Two a year of the left half of a show robot's iceberg, hollow and painted, for indoor use. Sizes are in mm from the base board's top at the robot's middle; x is right, y back, z up.

It is glued on the board's rim. The right half is lowered on to it along a plane through x = -15 at z = 0, leaning 13° to the left. A separate carved wall stands on its level top at z = 297, on two 8 mm dowels at x = -112, y = -100 and 30, each reaching 22 down.

A penguin of about 2.5 N hangs on the sloping front, its weight some 70 in front of the ice. A glue pad on its back, 44 across and rounded to radius 240, beds in a recess of that radius, which sinks 11 in at x = -55, z = 193. Its 8 mm dowel runs level to the back at x = -80, z = 211, ending at y = -136.

The front leans back 20° from y = -250. The back stays within y = 178 up to z = 57, then leans in 24°. Keep within x = -270. Below, wheels reach z = 31 and wiring z = 60. Lifting by hand puts 28 N on this half.

The hanging penguin decides the front of this block. Its weight pulls on the front with 2.5 N × 70 mm = 175 N mm, which bare glue on a thin foam wall should not carry alone. So the front wall is 34 mm thick at that height. After the round recess is cut, the 8.1 mm dowel hole still has about 26 mm of foam round it, and it runs through into the hollow. The recess also gives the penguin's back a fitted glue face.

Elsewhere the wall is laid out 12 mm thick, but it is only about 9 mm at its thinnest, some 35 mm up on the left side ridge, where the outside is rounded off more than the hollow. Foam is milled from outside and from below. The hollow narrows upward in terraces, so a straight cutter reaches all of it and the wiring has room.

The top is left flat for the carved wall, with two 8.1 mm holes, 22 mm deep, in the 28 mm of foam above the hollow. The edges along the seam are rounded, so the joint reads as a crack in the ice.

The model, in CadQuery:

```python
"""Left ice. Here z is measured from the floor: the base board's top, z = 0 in the brief, is ICE_Z = 79."""

import math
import cadquery as cq

TUBE = 10
RAIL_Z = 70
RAIL_TOP = RAIL_Z + TUBE / 2
DECK_T = 4
ICE_Z, PLATFORM_Z = RAIL_TOP + DECK_T, 376
FRONT_Y, FRONT_LEAN = -250, 20
SEAM_X, SEAM_LEAN = -15, 13
BACK_Y, BACK_KNEE, BACK_LEAN = 178, 136, 24  # upright to the knee, then leaning in
ICE_FOOT = 9
FOOT_Z = ICE_Z + ICE_FOOT
RIGHT_ROWS = [  # z; x of the front ridge; kink, side ridge and hollow as x, y; x of the back ridge
    (FOOT_Z, 224, (243, -186), (268, -34), (156, 82), 106),
    (135, 186, (204, -168), (223, -26), (138, 78), 100),
    (180, 151, (168, -152), (180, -18), (120, 73), 90),
    (230, 106, (128, -134), (147, -8), (103, 66), 80),
    (280, 60, (90, -114), (118, 2), (89, 58), 70),
    (330, 36, (62, -92), (92, 12), (76, 51), 62),
    (PLATFORM_Z, 26, (44, -70), (70, 14), (64, 45), 56),
]
LEFT_ROWS = [  # z; how far the front stands out of its plane; x of the front ridge; side ridge as x, y; x of the back ridge; rounding
    (FOOT_Z, 0, -232, (-256, -20), -202, 58),
    (135, 0, -218, (-243, -18), -198, 46),
    (180, 0, -204, (-230, -14), -195, 37),
    (230, 0, -188, (-215, -10), -190, 30),
    (280, 0, -170, (-199, -6), -184, 26),
    (330, 1, -153, (-180, -4), -173, 22),
    (370, 6, -140, (-160, -6), -155, 18),
    (410, 15, -128, (-138, -12), -135, 13),
    (450, 25, -120, (-125, -20), -122, 8),
    (485, 34, -121, (-123, -30), -121, 5),
]
WALL_DOWELS, WALL_DOWEL_IN = [(-112, -100), (-112, 30)], 22  # and their length in the block below
SEAM_ROUND = 6
COVE_X, COVE_Z, COVE_R, COVE_DEPTH = -55, 272, 240, 11  # the hollow behind the small penguin
ICE_WALL, SEAT_WALL, SEAT_FROM = 12, 34, 220  # wall before the ridges are rounded; the front's wall from that height up, behind the small penguin
HOLLOW_STEPS = [ICE_Z + 35 + 18 * k for k in range(14)]  # the hollow narrows in terraces
DOWEL_HOLE = 8.1
DOWEL_L = 50
DOWEL_IN = 20
SMALL = dict(
    at=(-80, -236, 228),
    rows=[(0, 56, 56), (10, 92, 92), (30, 123, 123), (62, 140, 140), (94, 135, 135), (120, 109, 109), (140, 68, 68)])  # z, width, depth


def tan(degrees):
    return math.tan(math.radians(degrees))


def front_y(z):
    return FRONT_Y + (z - ICE_Z) * tan(FRONT_LEAN)


def back_y(z):
    return BACK_Y - (z - BACK_KNEE) * tan(BACK_LEAN)


def seam_x(z):
    return SEAM_X - (z - ICE_Z) * tan(SEAM_LEAN)


def on_front(x, z):
    """The iceberg's front at that place, with its normal outward."""
    return cq.Plane(origin=(x, front_y(z), z), xDir=(1, 0, 0), normal=(0, -1, tan(FRONT_LEAN)))


SEAT_Z = SMALL["rows"][3][0]  # the small penguin's dowel leaves its back at the widest row
SMALL_DOWEL = (SMALL["at"][0], SMALL["at"][1] + SMALL["rows"][3][2] / 2 - DOWEL_IN, SMALL["at"][2] + SEAT_Z)


def carved(z, corners, rounds):
    """A level section through the ice: straight facets, each ridge rounded off over its own length."""
    points = [cq.Vector(c) for c in corners]
    ins = [p + (points[k - 1] - p).normalized() * r for k, (p, r) in enumerate(zip(points, rounds))]
    outs = [p + (points[(k + 1) % len(points)] - p).normalized() * r for k, (p, r) in enumerate(zip(points, rounds))]
    section = cq.Workplane("XY", origin=(0, 0, z)).moveTo(outs[-1].x, outs[-1].y)
    for start, p, end in zip(ins, points, outs):
        section = section.lineTo(start.x, start.y).bezier([(v.x, v.y) for v in (start, p, end)])
    return section.close()


def row_at(rows, z):
    """A row of sizes at any height between two given ones."""
    below, above = next(pair for pair in zip(rows, rows[1:]) if z <= pair[1][0])
    share = (z - below[0]) / (above[0] - below[0])
    return [cq.Vector(a) + (cq.Vector(b) - cq.Vector(a)) * share if isinstance(a, tuple) else a + (b - a) * share
            for a, b in zip(below, above)]


def terrace(z):
    """The hollow's outline under the terrace at z, one wall inside both blocks."""
    _, front, _, ridge, hollow, back = row_at(RIGHT_ROWS, z)
    _, _, left_front, left_ridge, left_back, size = row_at(LEFT_ROWS, z)
    wall, near = ICE_WALL, front_y(z) + (SEAT_WALL if z >= SEAT_FROM else ICE_WALL)
    far = min(back_y(z), BACK_Y) - wall
    corners = [cq.Vector(left_front + wall, near), cq.Vector(front - wall, near),
               ridge - cq.Vector(1.4 * wall, 0), hollow - cq.Vector(wall, 0.4 * wall),
               cq.Vector(back - wall, far), cq.Vector(left_back + wall, far), left_ridge + cq.Vector(wall, 0)]
    room = [0.48 * min((p - corners[k - 1]).Length, (p - corners[(k + 1) % 7]).Length) for k, p in enumerate(corners)]
    return carved(ICE_Z, corners, [min(r, most) for r, most in zip((size + 20, 36, 30, 20, 20, 36, 40), room)])


def bay():
    """The hollow under the ice."""
    steps = [terrace(z).extrude(z - ICE_Z) for z in HOLLOW_STEPS]
    room = steps[0]
    for step in steps[1:]:
        room = room.union(step)
    return room


def cove():
    center = on_front(COVE_X, COVE_Z).toWorldCoords((0, 0, COVE_R - COVE_DEPTH))
    return cq.Workplane("XY").sphere(COVE_R).translate(center)


def carve(rows):
    """A block through level sections (z, corners, rounds), on an upright foot."""
    block = cq.Solid.makeLoft([carved(*row).val() for row in rows])
    foot = carved(*rows[0]).extrude(-ICE_FOOT)
    return cq.Workplane(obj=block).union(foot)


def left_outside():
    """The left block with the carved wall, which stands on it. Its rounded edge shows the seam."""
    return carve([(z, [(front, front_y(z) - out), (seam_x(z), front_y(z) - out), (seam_x(z), back_y(z)), (back, back_y(z)), ridge],
                   [size, SEAM_ROUND, SEAM_ROUND, size / 2, 1.5 * size]) for z, out, front, ridge, back, size in LEFT_ROWS])


# the block ends at the platform and at the upright back
below_platform = cq.Workplane("XY").box(400, 500, PLATFORM_Z, centered=False).translate((-400, BACK_Y - 500, 0))
small_dowel = cq.Workplane("XZ", origin=SMALL_DOWEL).circle(DOWEL_HOLE / 2).extrude(-(DOWEL_L + 2))

ice = (
    left_outside()
    .intersect(below_platform)
    .cut(bay())
    .cut(cove())
    .cut(small_dowel)
)
wall_dowels = (
    cq.Workplane("XY", origin=(0, 0, PLATFORM_Z))
    .pushPoints(WALL_DOWELS)
    .circle(DOWEL_HOLE / 2)
    .extrude(-WALL_DOWEL_IN)
)

result = ice.cut(wall_dowels)
```
